At the outer end of each suspension arm a housing must hold a spherical bearing, 34 mm outside and 13.5 mm wide, that can be replaced from one side; 320 housings are needed a year. Measured from the ball's centre along its upright axis, the arm ends in a steel plate 15 mm thick, centred on the ball and 52 mm wide at its tip, and on the closed side a seat tilts 10.5° with the ball: a cone that widens from 16.8 mm at 9.5 mm away to 28 mm at 13.5 mm away. The bearing pushes toward the closed side with up to 6 kN on a kerb, sideways with 4.5 kN, and toward the open side with only the hanging wheel's 0.4 kN, in road spray.

The large load has one direction, so a solid shoulder takes it and a circlip takes the rest. The shoulder is 2 mm thick: 6 kN over π × 34 × 2 mm is 28 MPa in shear. Its 28 mm opening leaves the ball free. The tilted seat's rim clears the cup's end by about 2 mm, but its cone passes the opening's edge at only 0.8 mm, so the opening must not be made smaller nor the shoulder thicker.

On the other side a 35.7 × 1.6 mm groove takes a standard DIN 472 circlip, with 2.65 mm of metal behind it. The cup is 46 mm outside, so 6 mm of wall stands round the bore and 5.15 mm at the groove, and it still fits the plate's tip.

It is turned from S355 bar, which welds readily to the arm. Welding pulls a bore out of round, so the bore is finished only afterwards, and masked when the arm is coated.

The part in CadQuery (millimetres):

```python
"""Ball cup. The bearing goes in from +z, against the shoulder that carries the wheel's load."""

import cadquery as cq

RACE_W = 13.5
RACE_D = 34
CUP_D, CUP_SHOULDER, CUP_OPENING = 46, 2, 28
GROOVE_D = 35.7
GROOVE_W = 1.6
GROOVE_EDGE = 2.65

CUP_ENDS = (-RACE_W / 2 - CUP_SHOULDER, RACE_W / 2 + GROOVE_W + GROOVE_EDGE)

# its bore is finished after the arm is welded
(low, high), seat_r, half = CUP_ENDS, RACE_D / 2, RACE_W / 2
cup = (
    cq.Workplane("XZ")
    .polyline([
        (CUP_OPENING / 2, low), (CUP_D / 2, low), (CUP_D / 2, high - 0.5), (CUP_D / 2 - 0.5, high),
        (seat_r + 0.5, high), (seat_r, high - 0.5), (seat_r, half + GROOVE_W), (GROOVE_D / 2, half + GROOVE_W),
        (GROOVE_D / 2, half), (seat_r, half), (seat_r, -half), (CUP_OPENING / 2, -half),
    ])
    .close()
    .revolve(360, (0, 0, 0), (0, 1, 0))
)

result = cup
```
